The camera head's tilt shaft leaves the casting on both sides. At each side we need a part that carries its bearing and seal; 300 a year in all. Zero is the casting's machined face, with outward positive.

The casting has a 46 mm bore and four M4 threads on a 60 mm circle, in a recess 73 mm across. The 25 mm shaft has a shoulder or a spacer ring at −9 for a 6805 bearing (25 x 37 x 7). A 25 x 35 x 7 lip seal goes outside that. A hub turns with the shaft from +8, and the camera housing sweeps past at +11. The cameras load each side with 130 N in a kerb shock. The shaft must turn freely and true, in rain and dust, for years.

A true shaft needs bearing, seal and casting on one centre. So I turn the cap from 6061 and cut its spigot and both seats in one chucking: the bores step down from the inside, 36.98, then 35, then 27 mm, and one tool reaches them all.

The spigot is 45.96 mm across and 9 mm long. It leaves a 4.5 mm wall round the bearing, ample for 130 N, and puts the bearing at the shaft's shoulder or spacer. The bearing's outer ring is pressed in by 0.02 mm. The seal sits right behind it, kept in by a 1.7 mm lip that clears the shaft by 1 mm. The seal's seat is 7.3 mm deep, because a 7 mm seal may be 0.2 mm wider: in a 7 mm seat it would hold the bearing off its shoulder and use up the shaft's 0.15 mm of end float.

The flange is 72 mm across and 7 mm thick. Its face ends 1 mm before the turning hub and 4 mm before the camera housing. An M4 cap head is 4 mm high and would touch the housing, so the four M4 screws are countersunk. A film of sealant under the flange and threadlocker on the screws keep rain out of the casting. The cap is painted black on the outside only: spigot, seats and the flange's inner face stay bare, since paint would spoil their fits.

The model, in build123d:

```python
"""Tilt cap. z runs outward along the shaft from the middle of the head; the casting's machined face, the brief's zero, is at z = 82."""

import math
from functools import cache
from build123d import *

CLEAR = {3: 3.4, 4: 4.5, 5: 5.5, 6: 6.6, 8: 9.0}


def ring(r, count, start=0):
    """Points evenly spaced on a circle."""
    return [(r * math.cos(math.radians(start + 360 * k / count)), r * math.sin(math.radians(start + 360 * k / count))) for k in range(count)]


B6805 = (25, 37, 7)
SEAT_GRIP = 0.02
CHEEK_Y = 82
TILT_BEARING, TILT_SEAL, TILT_CAP_D, TILT_SPIGOT, TILT_CAP_SCREWS = 73, (25, 35, 7), 72, 46, ring(30, 4, 45)
TILT_SHOULDER = 90


def facing(axis, at):
    """The plane square to an axis ("+x", "-y", ...) at that coordinate, with its normal along it. Its own x and y run along +y and +z, +x and +z, or +x and +y, as far as its hand allows."""
    normal = Vector(*[(1 if axis[0] == "+" else -1) * (axis[1] == a) for a in "xyz"])
    across = {"+x": (0, 1, 0), "-x": (0, -1, 0), "+y": (-1, 0, 0), "-y": (1, 0, 0), "+z": (1, 0, 0), "-z": (1, 0, 0)}[axis]
    return Plane(origin=Vector(*[at * (axis[1] == a) for a in "xyz"]), x_dir=across, z_dir=normal)


def spots(plane, points=((0, 0),)):
    return [plane.location * Pos(x, y) for x, y in points]


def bore(plane, points, d, depth):
    """Flat-ended holes that go in from the plane."""
    with Locations(*spots(plane, points)):
        Cylinder(d / 2, depth, align=(Align.CENTER, Align.CENTER, Align.MAX), mode=Mode.SUBTRACT)


def countersink(plane, points, d, depth):
    """Clearance holes for ISO 10642 screws."""
    bore(plane, points, CLEAR[d], depth)
    with Locations(*spots(plane, points)):
        Cone(CLEAR[d] / 2, 1.12 * d, 1.12 * d - CLEAR[d] / 2, align=(Align.CENTER, Align.CENTER, Align.MAX), mode=Mode.SUBTRACT)


def turn_at(a, b, c):
    """Degrees by which the way a-b-c turns left at b."""
    return math.degrees(math.atan2((b[0] - a[0]) * (c[1] - b[1]) - (b[1] - a[1]) * (c[0] - b[0]), (b[0] - a[0]) * (c[0] - b[0]) + (b[1] - a[1]) * (c[1] - b[1])))


def figure(points, plane=Plane.XY):
    """A closed sketch through (x, y) or (x, y, corner radius)."""
    if sum(turn_at(points[k - 2], points[k - 1], p) for k, p in enumerate(points)) < 0:
        points = points[::-1]
    with BuildSketch(plane) as sketch:
        Polygon(*[p[:2] for p in points], align=None)
        for x, y, r in (p for p in points if len(p) > 2 and p[2]):
            fillet(sketch.vertices().sort_by_distance((x, y, 0))[0], r)
    return sketch.sketch


def turned(outside, inside=(), edge=0.5):
    """Half section of a turned piece from its steps (diameter, from z, to z), with a lead-in chamfer on every outer corner."""
    points = [(d / 2, z) for d, *zs in outside for z in zs]
    points += [(d / 2, z) for d, *zs in inside for z in zs][::-1] or [(0, points[-1][1]), (0, points[0][1])]
    out = []
    for a, b, c in zip([points[-1], *points], points, [*points[1:], points[0]]):
        cut = min(edge, 0.4 * math.dist(a, b), 0.4 * math.dist(b, c)) if b[0] and turn_at(a, b, c) > 89 else 0
        out += [tuple(u + (v - u) * cut / math.dist(b, p) for u, v in zip(b, p)) for p in (a, c)] if cut else [b]
    return figure(out, Plane.XZ)


TILT_CAP_TOP = TILT_SHOULDER - 1


@cache
def make_tilt_cap():
    stop = TILT_BEARING + B6805[2]
    seal_stop = stop + TILT_SEAL[2] + 0.3  # a seal may be 0.2 wider than its nominal size, and must not touch the bearing
    with BuildPart() as cap:
        revolve(turned([(TILT_SPIGOT - 0.04, TILT_BEARING, CHEEK_Y), (TILT_CAP_D, CHEEK_Y, TILT_CAP_TOP)],
                       [(B6805[1] - SEAT_GRIP, TILT_BEARING, stop), (TILT_SEAL[1], stop, seal_stop), (27, seal_stop, TILT_CAP_TOP)], edge=0.3), Axis.Z)
        countersink(facing("+z", TILT_CAP_TOP), TILT_CAP_SCREWS, 4, TILT_CAP_TOP - CHEEK_Y)
    return cap.part


result = make_tilt_cap()
```
